- Bearing for the end of a pool cleaner's brush roller, in a plastic side plate. Datum: the plate's outer face, z outward.
- Plate: hole 19.2 across and 8 deep, with a flat 8.8 from its middle.
- Turning in it: an ASA stub, 13.9 across at the plate's back and 13.6 at z 6.5.
- An E-clip on the stub, 20 across and 1.2 thick, has its inner face at z 7. It is pushed on from the side once the bush is in place. The roller needs about 0.5 mm of end play.
- Load about 95 N across the axis on the drive side, from belt and track, at 44 rpm, reversing.
- Runs submerged, with fine grit and no grease.
- The bush must not turn in the plate or fall out.
- 80,000 a year.

Running wet without grease against ASA suits acetal, and the load is light. The stub narrows outward, so it bears only on the 6.6 mm of bore behind the narrowest place: 95 N over 14 × 6.6 mm is 1.0 MPa, at 32 mm/s.

The shank is 19 mm across with a flat, so the plate keeps it from turning. It needs no screw or snap, because the 24 mm head lies between the plate and the E-clip. The clip runs against a floor at z 6.5, which gives the 0.5 mm of end play.

The head's rim stands up to z 8 round one half only. The clip slides in over the open half, and the rim then shields its edge. The bore is narrowest near the plate's face, at 14.2 mm, and opens slightly both ways for the mould's two pins. That leaves about 0.2 mm a side within the plate and nearly 0.4 mm at the floor, enough for water to pass. A ring-shaped recess under the head keeps the wall even.

CAD program (CadQuery, mm):

```python
"""Axle bush. Lies shut in between the side plate and the E-clip, which slides in over the half of the head that has no rim; z runs outward from the plate's face."""

import math
import cadquery as cq

DRAFT = 0.6  # bores, pins and ribs
BRUSH_L = 305
WHEEL_X = BRUSH_L / 2
STUB_D = 14
CLIP_AT = 49.5
CLIP_D = 20
PLATE_X = 195
PLATE_RIM = 8
BUSH_D, BUSH_HEAD_D, BUSH_HEAD_H = 19, 24, 8
BUSH_FLAT, END_PLAY = 8.7, 0.5  # a flat keeps the bush from turning


def slope(degrees):
    return math.tan(math.radians(degrees))


def turned(*points):
    """A solid of revolution about the z axis, from the (radius, z) points of its half section."""
    return cq.Workplane("XZ").polyline(points).close().revolve(360, (0, 0, 0), (0, 1, 0))


floor, bore, head = WHEEL_X + CLIP_AT - END_PLAY - PLATE_X, STUB_D / 2 + 0.1, BUSH_HEAD_D / 2
clip_r = (CLIP_D + 0.8) / 2
flat_x = math.sqrt((BUSH_D / 2) ** 2 - BUSH_FLAT**2)

shank = (
    cq.Workplane(cq.Plane(origin=(0, 0, 0), xDir=(-1, 0, 0), normal=(0, 0, -1)))
    .moveTo(-flat_x, BUSH_FLAT)
    .threePointArc((0, -BUSH_D / 2), (flat_x, BUSH_FLAT))
    .close()
    .extrude(PLATE_RIM, taper=DRAFT)
)

bush = (
    turned(
        (0, 0),
        (head, 0),
        (head - BUSH_HEAD_H * slope(DRAFT), BUSH_HEAD_H),
        (clip_r, BUSH_HEAD_H),
        (clip_r, floor),
        (0, floor),
    )
    .cut(cq.Workplane("XY", origin=(0, 0, floor)).box(BUSH_HEAD_D, head, BUSH_HEAD_H, centered=(True, False, False)))
    .union(shank)
    .cut(
        turned(
            (0, -PLATE_RIM),
            (bore + 0.4, -PLATE_RIM),
            (bore + 0.08, 0.4 - PLATE_RIM),
            (bore, -1),
            (bore + 0.08, floor),
            (0, floor),
        )
    )
    .cut(
        turned(
            (BUSH_D / 2 + 0.1, 0),
            (BUSH_D / 2 + 1.3, 0),
            (BUSH_D / 2 + 1.2, floor - 2),
            (BUSH_D / 2 + 0.2, floor - 2),
        )
    )  # cored head
)

result = bush
```
